Inside the base of a robot arm, a cable bundle 28 mm thick has to be tied down just before it starts to twist with the turning arm. The bracket for that tie stands on the inner face of a vertical plate.

Take the midpoint between its two M6 threads as datum. They lie 18 mm apart on a level line. The plate closes an opening in the base, and the bracket goes in through it with the plate; the opening's lower edge lies 8 mm below the datum. The bundle runs square to the plate. At the tie, its centre is 110 mm from the plate and 29.5 mm above the screws. The tie must not creep along.

A fitter tugging at the harness puts 100 N on the tie, in any direction. The room is closed and dry, but cables rub on whatever they touch. Quantity: 800 a year.

The tie sits 110 mm out from the screws, so this is a cantilever, and a bent strip does the job. I use 3 mm S355, 34 mm wide, laser-cut and bent once.

With 100 N square to the strip, the moment at the bend is about 100 × 107 = 10,700 N·mm. The section modulus is 34 × 3²/6 = 51 mm³, which gives 210 MPa. S355 holds that; plain deep-drawing sheet might not.

The tongue's upper face lies 15.5 mm above the screws, so a 28 mm bundle rests on it at the right height. It is 120 mm long. Two notches centred at 110 mm leave a 16 mm neck, and their shoulders keep the tie from creeping either way.

The foot has two 6.6 mm holes, far enough from the bend for M6 heads to sit flat. Tumbling takes off the sharp edges before powder coating, because cables lie against them.

CAD program (CadQuery, mm):

```python
"""Base bracket. The origin is the datum, on the plate's inner face; as mounted, +x points up and +z away from the plate."""

import cadquery as cq

CLEAR = {3: 3.4, 4: 4.5, 5: 5.5, 6: 6.6, 8: 9, 10: 11, 12: 13.5, 16: 18}

BRACKET_SHEET = 3
BRACKET_BEND = 15.5


def make_tie_bracket(path, neck):
    """A foot for two screws 18 apart, and a bent tongue with two notches, at neck, for a cable tie."""
    (foot, _), (bend, _), (_, end) = path
    inner = bend - BRACKET_SHEET
    bracket = (
        cq.Workplane("XZ")
        .polyline(path + [(inner, end), (inner, BRACKET_SHEET), (foot, BRACKET_SHEET)])
        .close()
        .extrude(17, both=True)
        .edges(cq.selectors.NearestToPointSelector((bend, 0, 0)))
        .fillet(2 * BRACKET_SHEET)
        .edges(cq.selectors.NearestToPointSelector((inner, 0, BRACKET_SHEET)))
        .fillet(BRACKET_SHEET)
    )
    screws = (
        cq.Workplane("XY")
        .pushPoints([(0, y) for y in (-9, 9)])
        .circle(CLEAR[6] / 2)
        .extrude(BRACKET_SHEET)
    )
    notches = (
        cq.Workplane("YZ", origin=(bend - 4, 0, end - neck))
        .pushPoints([(side * 15, 0) for side in (-1, 1)])
        .rect(14, 8)
        .extrude(8)
        .edges("|X")
        .fillet(2)
    )
    return bracket.cut(screws).cut(notches)


BRACKETS = {
    "base": ([(-7, 0), (BRACKET_BEND, 0), (BRACKET_BEND, 120)], 10),
}

result = make_tie_bracket(*BRACKETS["base"])
```
